- The stiff core of a suction cup for oily steel sheet. Rubber is moulded and bonded round its edge.
- Datum: the centre of the plate's top face.
- Holding force: 736 N at -50 kPa, counting only the plate's own area.
- Above: a swivel with an M20 x 1.5 stud, 12 mm long, and a 68 mm shoulder that lies on the top face. Air is drawn through the stud.
- An O-ring, 20 x 2.5 mm, seals under the shoulder.
- Room: the rubber's neck is at least 157 mm in diameter outside, beside the plate.
- Mass: 0.7 kg at most, since every lift carries it.
- Volume: 1,600 a year.

At 50 kPa, 736 N needs 14,720 mm², a disc of 137 mm. I choose 148 mm, which holds 860 N and leaves at least 4.5 mm of rubber round the edge inside the 157 mm neck.

The thickness of 12 mm matches the stud: 10 mm of thread, and above it a recess for the O-ring, 26.5 mm wide and 2 mm deep. The 2.5 mm ring is squeezed by 0.5 mm when the swivel's shoulder comes down.

In aluminium 6061-T6 the plate weighs about 0.55 kg; steel would weigh 1.6 kg and miss the limit. The disc is laser-cut, then bored and tapped, so the outline needs no turning. It gets no anodising or paint: the bare metal is grit blasted and primed just before moulding, so that the rubber bonds to the metal itself.

The part in CadQuery (millimetres):

```python
"""Cup plate."""

import cadquery as cq

SWIVEL_STUD = 20
CUP_PLATE_D = 148
CUP_PLATE_T = 12

result = (
    cq.Workplane("XY")
    .circle(CUP_PLATE_D / 2)
    .extrude(-CUP_PLATE_T)
    .faces(">Z")
    .workplane(origin=(0, 0, 0))
    .cboreHole(SWIVEL_STUD, 26.5, 2)
)
```
